- End piece of a bendable dosing arm. The user grips it to place the tip over a beaker, with up to 20 N.
- Datum: its lower end, z up along the axis.
- From above: the arm's end, a wound metal tube of 6.5 mm outside and 3.8 inside, to be joined permanently.
- Through it: a PTFE tube, 3.2 mm outside, which must slide freely during threading.
- From below: a tip holder with an M7 × 1 thread, entering 8 mm. Its inner cone closes a ferrule, 5.2 mm across and 4 long, on the tube. The ferrule's flat upper end must then bear at z 11, so that the tube isn't pushed up.
- Room: at most 15 mm across and 50 long.
- Acid vapour and splashes; wiped daily.
- One per instrument, 150 instruments a year.

Everything here is round and on one axis, so the sleeve is turned from bar. Stainless 316 suits the acid vapour, and a polished surface wipes clean.

It is 11 mm across and 42 long, enough for two fingers. From below come 9 mm of M7 thread, 1 mm more than the holder enters, with 2 mm of wall round it. A 6 mm bore then leads to a flat shoulder at z 11. The shoulder takes the ferrule's upper end, so tightening squeezes the ferrule without moving the tube.

Above it a 4 mm bore gives the tube 0.4 mm of room all round. The top 12 mm are bored to 6.6 mm for the arm, which leaves a thin glue gap. The joint's area is π × 6.5 × 12 = 245 mm², so a straight pull of 20 N shears it with under 0.1 MPa. Outside, the upper 11 mm taper to 7.5 mm, close to the arm's own size.

The part in build123d (millimetres):

```python
"""Nozzle sleeve."""

from build123d import *

NECK_D = 6.5
SLEEVE_D = 11
SLEEVE_L = 42
SLEEVE_CONE = 11
NECK_SEAT = 12
HOLDER_THREAD = (7, 8)
TIP_FERRULE_SEAT = 11


def outline(corners):
    """A polygon; a third number rounds that corner."""
    with BuildSketch(mode=Mode.PRIVATE) as sketch:
        with BuildLine():
            Polyline(*[c[:2] for c in corners], close=True)
        make_face()
        for x, y, r in (c for c in corners if len(c) > 2):
            fillet(sketch.vertices().sort_by_distance((x, y, 0))[0], r)
    return sketch.sketch


def section(corners):
    """The half section (radius, z) of a round piece, for revolve."""
    return Plane.XZ * outline(corners)


SLEEVE = [(HOLDER_THREAD[0] / 2, 0), (SLEEVE_D / 2 - 0.2, 0), (SLEEVE_D / 2, 0.2), (SLEEVE_D / 2, SLEEVE_L - SLEEVE_CONE), (NECK_D / 2 + 0.5, SLEEVE_L), (NECK_D / 2 + 0.05, SLEEVE_L),
          (NECK_D / 2 + 0.05, SLEEVE_L - NECK_SEAT), (2, SLEEVE_L - NECK_SEAT), (2, TIP_FERRULE_SEAT), (3, TIP_FERRULE_SEAT), (3, HOLDER_THREAD[1] + 1), (HOLDER_THREAD[0] / 2, HOLDER_THREAD[1] + 1)]

with BuildPart() as part:
    revolve(section(SLEEVE), Axis.Z)

result = part.part
```
